- Foot of a 59 kN bottle jack; joins cylinder, hand pump, valves and reservoir. Oil at 61 MPa, 67 at overload. 4,000 a year.
- Datum: cylinder axis and underside; x to the pump, y rearward, z up.
- Below: a plate with a central dowel, 10 mm across, 6 high. Springs 22 mm across stand at x ±83.
- Cylinder: M42x1.5, bore 35, end at z 25.2 on a 1.5 mm O-ring.
- Reservoir shell: 58 mm outside, 1.5 mm wall, end at z 35 on a 2.5 mm O-ring.
- Pump body: M18x1.5 at x 56, on a 16 mm washer at z 22.
- Pump link: legs 20 mm apart, 8 mm pin at (56, 21, 49), pulling up 6.6 kN.
- From the front: release screw M8x1 with 10 mm stem at z 19; overload screw M10x1 at x -15, z 16.5.
- Valve balls: three of 5 mm, one of 2.5 mm. Screen shank 3.6 mm.

A ring, a pump boss, a valve block and an ear in one pressure-tight piece call for a casting. I use ductile iron, sand cast, parted at the underside with 2° of draft and 2 mm of stock on the faces to be milled.

The cylinder's floor is at z 24, which leaves depth for two cross drillings at different levels, z 5.5 and 11.5. All passages are straight. The two long ones open at the pump's side and are closed by M6 plugs.

Each 5 mm ball sits on a reamed 3.6 mm throat with a narrow 90° land out to 4.4 mm, which a spare ball can coin to a tight line. The overload ball closes a 1.6 mm orifice, so its spring holds back only about 135 N.

The ear is 18 mm wide between the link's legs: 6.6 kN / (18 x 8) = 46 MPa under the pin. The pump boss ends 70.4 mm out, just clear of the spring at 72. A 10.5 mm hole, 7 mm deep, drops over the dowel without bearing on it.

CAD program (CadQuery, mm):

```python
"""Jack base."""

import cadquery as cq
from math import hypot, radians, sqrt, tan

DOWEL_H = 6
DOWEL_HOLE_D = 10.5
BASE_W, BASE_FRONT, BASE_REAR, BASE_T, BASE_R, BASE_H = 96, 47, 41, 11, 8, 37
BOSS_D, BRIDGE_Y, PUMP_X, PUMP_BOSS_D, PUMP_BOSS_REAR = 70, (-9, 23), 56, 29, 38
BLOCK_X, BLOCK_FRONT, DRAFT, CAST_R, STOCK = (-26, 11), 42, 2, 3, 2
RIB_T, RIB_ANGLE, RIB_TIP, RIB_H = 7, -48, 48, 36
EAR_Y, EAR_Z, EAR_W, EAR_L, EAR_R = 21, 49, 18, 13, 8.5
FINE = 1.5
VALVE_PITCH = 1
RELIEF_W = 2
FLOOR, GLAND_D, GLAND_H, RELIEF_D = 24, 38.6, 1.2, 42.6  # the cylinder's seat
GROOVE_D = 56
GROOVE_W = 3
GROOVE_H = 4
CYLINDER_D = 42
PUMP_D = 18
RELEASE_Z = 19
STEM_D = 10
PUMP_FLOOR = 22
PUMP_TAP_L = 12.75
PORT_D, PORT_R, DRILLING_D, PLUG_D, PLUG_L, PLUG_SINK, BALL_D, POCKET_D = 3.5, 23.9, 5, 6, 6, 3, 5, 7.5
THROAT_D, THROAT_L, LAND_D = 3.6, 3, 4.4  # a ball's seat: a reamed throat, and a narrow land of 90 degrees
INLET_Y, INLET_Z, INLET_SEAT = -2.3, 11.5, 16.3
DELIVERY_X, DELIVERY_Y, DELIVERY_Z, DELIVERY_SEAT, KEEPER_X = 9.6, 4.2, 5.5, 16.7, 2.4
RELEASE_SEAT, RELEASE_PORT, RELEASE_THREAD, RELEASE_GLAND, RELEASE_MOUTH = 18, 11, 8, 33.8, 12.4
RELEASE_NOSE = 2.5
RELEASE_CUP = 1.2
OVERLOAD_X = -15
OVERLOAD_Y = 2
OVERLOAD_Z = 16.5
OVERLOAD_SEAT = 4
OVERLOAD_THREAD = 10
ORIFICE_D = 1.6
OVERLOAD_BALL_D = 2.5
POPPET_T = 2.5
POPPET_CUP = 0.5
VALVE_SPRING_L = 13.5
PIVOT_D = 8
KEEPER_D = 5
KEEPER_L = 8
SCREEN_D = 3.6
SCREEN_L = 5
CONE = 1 / tan(radians(59))  # depth of a drill's point, for each mm of radius


def seated(ball, bore, land):
    """How far a ball's centre stands over the point of a drilled seat, with a land out to that diameter."""
    return land / 2 * CONE - (land - bore) / 2 + sqrt(ball**2 - bore**2) / 2


def cupped(ball, depth):
    """How far a ball's centre stands out of a cup that a drill's point has left."""
    return ball / 2 * hypot(1, CONE) - depth


BALL_RISE = seated(BALL_D, THROAT_D, LAND_D)
RELEASE_TIP, OVERLOAD_BALL = RELEASE_SEAT + BALL_RISE + cupped(BALL_D, RELEASE_CUP), OVERLOAD_SEAT + seated(OVERLOAD_BALL_D, ORIFICE_D, ORIFICE_D)
POPPET_Y = OVERLOAD_BALL + cupped(OVERLOAD_BALL_D, POPPET_CUP)
GRUB_Y, SUCTION_X, DRAIN_Y = POPPET_Y + POPPET_T + VALVE_SPRING_L, sqrt(PORT_R**2 - INLET_Y**2), sqrt(PORT_R**2 - OVERLOAD_X**2)


def roots(part, z):
    """The edges where walls rise from the part's level face at that height."""
    solid = part.solids().val()
    return (
        part.edges()
        .filter(lambda e: all(abs(e.positionAt(u).z - z) < 0.01 for u in (0, 0.5, 1)))
        .filter(lambda e: solid.isInside(e.positionAt(0.5) + cq.Vector(0, 0, 0.5), 0.1))
    )


def drilled(d, tip):
    """The room that a drill leaves, from above z = 0 down to its point."""
    return (
        cq.Workplane("XZ")
        .polyline([(0, -tip), (d / 2, d / 2 * CONE - tip), (d / 2, CAST_R), (0, CAST_R)])
        .close()
        .revolve(360, (0, 0), (0, 1))
    )


def base_casting():
    """The base as cast, with stock on its underside, but without the ear and the stock on its top; it parts at the underside."""
    plate = (
        cq.Workplane("XY", origin=(0, (BASE_REAR - BASE_FRONT) / 2, -STOCK))
        .placeSketch(cq.Sketch().rect(BASE_W, BASE_FRONT + BASE_REAR).vertices().fillet(BASE_R))
        .extrude(BASE_T + STOCK, taper=DRAFT)
        .faces(">Z")
        .edges()
        .fillet(CAST_R / 2)
    )
    outline = (  # ring, valve block, bridge and pump boss
        cq.Sketch()
        .circle(BOSS_D / 2)
        .push([(sum(BLOCK_X) / 2, -BLOCK_FRONT / 2)])
        .rect(BLOCK_X[1] - BLOCK_X[0], BLOCK_FRONT)
        .reset()
        .push([(PUMP_X / 2, sum(BRIDGE_Y) / 2)])
        .rect(PUMP_X, BRIDGE_Y[1] - BRIDGE_Y[0])
        .reset()
        .push([(PUMP_X, 0)])
        .circle(PUMP_BOSS_D / 2)
        .reset()
        .push([(PUMP_X, PUMP_BOSS_REAR / 2)])
        .rect(PUMP_BOSS_D, PUMP_BOSS_REAR)
        .reset()
        .clean()
        .vertices()
        .filter(lambda v: v.Center().x < PUMP_X or v.Center().y > 1)
        .fillet(CAST_R + 1)
        .reset()
    )
    bosses = cq.Workplane("XY", origin=(0, 0, -STOCK)).placeSketch(outline).extrude(BASE_H + STOCK, taper=DRAFT)
    reach = BOSS_D / 2 - 4
    rib = (
        cq.Workplane("XY", origin=(0, 0, BASE_T - 1))
        .moveTo(RIB_TIP / 2, 0)
        .rect(RIB_TIP, RIB_T)
        .workplane(offset=RIB_H - BASE_T + 1)
        .moveTo(reach / 2, 0)
        .rect(reach, RIB_T - 1.5)
        .loft(combine=True)
        .edges()
        .filter(lambda e: e.BoundingBox().zlen > RIB_T and e.Center().x > RIB_TIP / 2)
        .fillet(CAST_R - 1)
        .rotate((0, 0, 0), (0, 0, 1), RIB_ANGLE)
    )
    return roots(plate.union(bosses).union(rib), BASE_T).fillet(CAST_R)


def base_holes():
    """Oil passages and valve bores: mouth, direction, drill, depth to its point, thread and its depth"""
    down, back, left, side = (0, 0, -1), (0, 1, 0), (-1, 0, 0), PUMP_X + PUMP_BOSS_D / 2
    inlet, delivery = (PUMP_X, INLET_Y, PUMP_FLOOR), (DELIVERY_X, DELIVERY_Y, FLOOR)
    release, overload = (0, -BLOCK_FRONT, RELEASE_Z), (OVERLOAD_X, -BLOCK_FRONT, OVERLOAD_Z)
    return [
        ((SUCTION_X, INLET_Y, BASE_H), down, PORT_D, BASE_H - INLET_Z + 1.5, 0, 0),  # reservoir to suction drilling
        ((side, INLET_Y, INLET_Z), left, DRILLING_D, side - SUCTION_X + 3.5, PLUG_D, PLUG_SINK + PLUG_L + 1.5),  # suction drilling
        (inlet, down, POCKET_D, PUMP_FLOOR - INLET_SEAT, 0, 0),  # inlet valve
        (inlet, down, PORT_D, PUMP_FLOOR - INLET_Z + 0.5, 0, 0),
        ((PUMP_X, DELIVERY_Y, PUMP_FLOOR), down, PORT_D, PUMP_FLOOR - DELIVERY_Z + 0.5, 0, 0),  # pump to delivery drilling
        ((side, DELIVERY_Y, DELIVERY_Z), left, DRILLING_D, side - DELIVERY_X + 2.5, PLUG_D, PLUG_SINK + PLUG_L + 1.5),  # delivery drilling
        (delivery, down, POCKET_D, FLOOR - DELIVERY_SEAT, 0, 0),  # delivery valve
        (delivery, down, PORT_D, FLOOR - DELIVERY_Z + 0.5, 0, 0),
        ((KEEPER_X, DELIVERY_Y, FLOOR), down, 4.2, KEEPER_L + 3.5, KEEPER_D, KEEPER_L + 0.5),  # for the screw whose washer cages the delivery ball
        ((0, -RELEASE_PORT, FLOOR), down, DRILLING_D, FLOOR - RELEASE_Z + 4, 0, 0),  # cylinder to release valve
        (release, back, STEM_D, BLOCK_FRONT - RELEASE_GLAND + STEM_D / 2 * CONE, 0, 0),  # release valve
        (release, back, RELEASE_THREAD - VALVE_PITCH, BLOCK_FRONT - RELEASE_SEAT, RELEASE_THREAD, BLOCK_FRONT - RELEASE_TIP - RELEASE_NOSE + 1.5),
        (release, back, PORT_D, BLOCK_FRONT - RELEASE_PORT + 0.5, 0, 0),
        ((0, -PORT_R, BASE_H), down, PORT_D, BASE_H - RELEASE_Z, 0, 0),  # release valve to reservoir
        ((OVERLOAD_X, OVERLOAD_Y, FLOOR), down, PORT_D, FLOOR - OVERLOAD_Z + 2.5, 0, 0),  # cylinder to overload valve
        (overload, back, OVERLOAD_THREAD - VALVE_PITCH, BLOCK_FRONT - OVERLOAD_SEAT, OVERLOAD_THREAD, BLOCK_FRONT - GRUB_Y + 2.5),  # overload valve
        ((OVERLOAD_X, -OVERLOAD_BALL, OVERLOAD_Z), back, ORIFICE_D, OVERLOAD_BALL + OVERLOAD_Y, 0, 0),
        ((OVERLOAD_X, -DRAIN_Y, BASE_H), down, PORT_D, BASE_H - OVERLOAD_Z, 0, 0),  # overload valve to reservoir
    ]


def ball_seats():
    """Inlet, delivery and release: the middle of the land's rim, and the way into the throat"""
    rim = LAND_D / 2 * CONE
    return [((PUMP_X, INLET_Y, INLET_SEAT + rim), (0, 0, -1)), ((DELIVERY_X, DELIVERY_Y, DELIVERY_SEAT + rim), (0, 0, -1)), ((0, -RELEASE_SEAT - rim, RELEASE_Z), (0, 1, 0))]


underside = cq.Workplane("XY").rect(4 * BASE_W, 4 * BASE_W).extrude(-BASE_T)
dowel_hole = cq.Workplane("XY").circle(DOWEL_HOLE_D / 2).extrude(DOWEL_H + 1)

shoulder = sqrt(EAR_R**2 - (EAR_L / 2) ** 2)
ear = (  # carries the link
    cq.Workplane("YZ", origin=(PUMP_X - EAR_W / 2, EAR_Y, EAR_Z))
    .moveTo(-EAR_L / 2, BASE_H - EAR_Z)
    .lineTo(EAR_L / 2, BASE_H - EAR_Z)
    .lineTo(EAR_L / 2, shoulder)
    .threePointArc((0, EAR_R), (-EAR_L / 2, shoulder))
    .close()
    .extrude(EAR_W)
)
pivot = cq.Workplane("YZ", origin=(PUMP_X - EAR_W, EAR_Y, EAR_Z)).circle(PIVOT_D / 2).extrude(2 * EAR_W)

seat = (  # seat of the cylinder
    cq.Workplane("XY", origin=(0, 0, FLOOR))
    .circle(GLAND_D / 2)
    .extrude(GLAND_H)
    .faces(">Z")
    .workplane()
    .circle(RELIEF_D / 2)
    .extrude(RELIEF_W)
    .faces(">Z")
    .workplane()
    .circle(CYLINDER_D / 2)
    .extrude(BASE_H - FLOOR - GLAND_H - RELIEF_W)
)
groove = (
    cq.Workplane("XY", origin=(0, 0, BASE_H - GROOVE_H))
    .circle((GROOVE_D + GROOVE_W) / 2)
    .circle((GROOVE_D - GROOVE_W) / 2)
    .extrude(GROOVE_H)
)
pump_bore = cq.Workplane("XY", origin=(PUMP_X, 0, BASE_H)).circle((PUMP_D - FINE) / 2).extrude(PUMP_FLOOR - BASE_H)
pump_thread = cq.Workplane("XY", origin=(PUMP_X, 0, BASE_H)).circle(PUMP_D / 2).extrude(-PUMP_TAP_L)

body = (
    base_casting()
    .cut(underside)
    .cut(dowel_hole)
    .union(ear)
    .cut(pivot)
    .cut(seat)
    .cut(groove)
    .cut(pump_bore)
    .cut(pump_thread)
)

for mouth, along, d, tip, tap, tap_depth in base_holes():
    place = cq.Plane(origin=mouth, normal=cq.Vector(along) * -1).location
    body = body.cut(cq.Workplane(obj=drilled(d, tip).val().moved(place)))
    if tap:
        thread = cq.Workplane("XY").circle(tap / 2).extrude(tap_depth, both=True)
        body = body.cut(cq.Workplane(obj=thread.val().moved(place)))

throat = (  # the land's cone runs on into the open pocket
    cq.Workplane("XZ")
    .polyline([
        (0, -THROAT_L),
        (THROAT_D / 2, -THROAT_L),
        (THROAT_D / 2, (THROAT_D - LAND_D) / 2),
        (LAND_D / 2 + 1, 1),
        (0, 1),
    ])
    .close()
    .revolve(360, (0, 0), (0, 1))
)
for land, along in ball_seats():
    place = cq.Plane(origin=land, normal=cq.Vector(along) * -1).location
    body = body.cut(cq.Workplane(obj=throat.val().moved(place)))

screen = cq.Workplane("XY", origin=(SUCTION_X, INLET_Y, BASE_H)).circle(SCREEN_D / 2).extrude(-SCREEN_L - 1)
lead = cq.Solid.makeCone(  # leads the release screw's seal in
    RELEASE_MOUTH / 2,
    STEM_D / 2,
    (RELEASE_MOUTH - STEM_D) / 2,
    cq.Vector(0, -BLOCK_FRONT, RELEASE_Z),
    cq.Vector(0, 1, 0),
)

result = body.cut(screen).cut(cq.Workplane(obj=lead))
```
